The tray is the upright plate to which a drone's payload is screwed, at the back of a tilting cradle.

From the payload's middle, seen from the front:
- The payload's flat back has two 1/4-20 threads, at x = −4 and 52, 42 mm below the axis of the cradle's cross tube.
- That tube is 25 mm in diameter and runs behind the tray, its axis 15 mm from the tray's rear face. Collars at x = ±90 each have two M3 bolts, 16 mm above and below the tube's axis.
- The cradle's side plates stand at x = ±110.
- For balance, the payload must shift 8 mm to either side.
- Payload: up to 1.5 kg, its centre of mass 42 mm in front of the tray. A hard landing gives 89 m/s².

Mass counts here, as every gram is lifted and turned. Outdoors, 30 craft a year.

In a landing the payload pushes with 1.5 × 89 = 134 N, 42 mm in front of the plate, and twists it with 5.6 N m. That twist has to reach the two collars, and it sets the thickness.

The tray is a bar 191 mm long and 43 mm high along the tube, with a tongue down to the payload's screws. Three 46 × 26 mm windows lighten the bar and leave strips of 8.5 mm above and below. The screws lie nearer the right-hand collar, which can take about 70 % of the twist: 3.9 N m, or 113 N on strips 34.5 mm apart. Over half a window, 23 mm, that bends a 2.5 mm thick strip to about 290 MPa. 6061 yields at 276; 7075 yields near 500, so I mill the tray from 2.5 mm 7075 sheet.

Two slots, 6.6 mm wide with 16 mm of travel, let the payload slide 8 mm each way. A further window between them leaves almost 6 mm of metal at each slot's end. It reaches 1.5 mm into the bar, so the strip under the middle window narrows to 7 mm there.

The model, in CadQuery:

```python
"""Tray, seen from the front: x from the payload's middle, y up from 38 mm below the tube's axis, z forward from the tray's rear face."""

import cadquery as cq

CLAMP_SPAN = 32
STOUT = 2.5  # floor, tray and legs
EDGE = CLAMP_SPAN / 2 + 5.5  # tube axis to the edge of a clamp plate
HOLE = 3.2
BALANCE_ACROSS = 16
RAIL_Z = 38
TRAY_CLAMPS, TRAY_SCREWS = (-90, 90), [(-4, -4), (52, -4)]  # 1/4-20 camera screws

x, z, (left, low), (right, _) = TRAY_CLAMPS[1] + 5.5, RAIL_Z, *TRAY_SCREWS

outline = [
    (x, z + EDGE),
    (-x, z + EDGE),
    (-x, z - EDGE),
    (-56, z - EDGE),
    (left - 17, low - 10),
    (right + 17, low - 10),
    (80, z - EDGE),
    (x, z - EDGE),
]
bolts = [(s, z + side * CLAMP_SPAN / 2) for s in TRAY_CLAMPS for side in (-1, 1)]

# Three windows along the tube and one between the camera screws
bottom, top = low - 3, z - 20
windows = (
    cq.Workplane("XY")
    .pushPoints([(at, z) for at in (-54, 0, 54)])
    .rect(46, 26)
    .pushPoints([((left + right) / 2, (bottom + top) / 2)])
    .rect(right - left - 34, top - bottom)
    .extrude(STOUT)
    .edges("|Z")
    .fillet(6)
)

result = (
    cq.Workplane("XY")
    .polyline(outline)
    .close()
    .extrude(STOUT)
    .edges("|Z")
    .fillet(5)
    .faces(">Z")
    .workplane(origin=(0, 0, 0))
    .pushPoints(bolts)
    .hole(HOLE)
    .pushPoints(TRAY_SCREWS)
    .slot2D(BALANCE_ACROSS + 6.6, 6.6)
    .cutThruAll()
    .cut(windows)
)
```
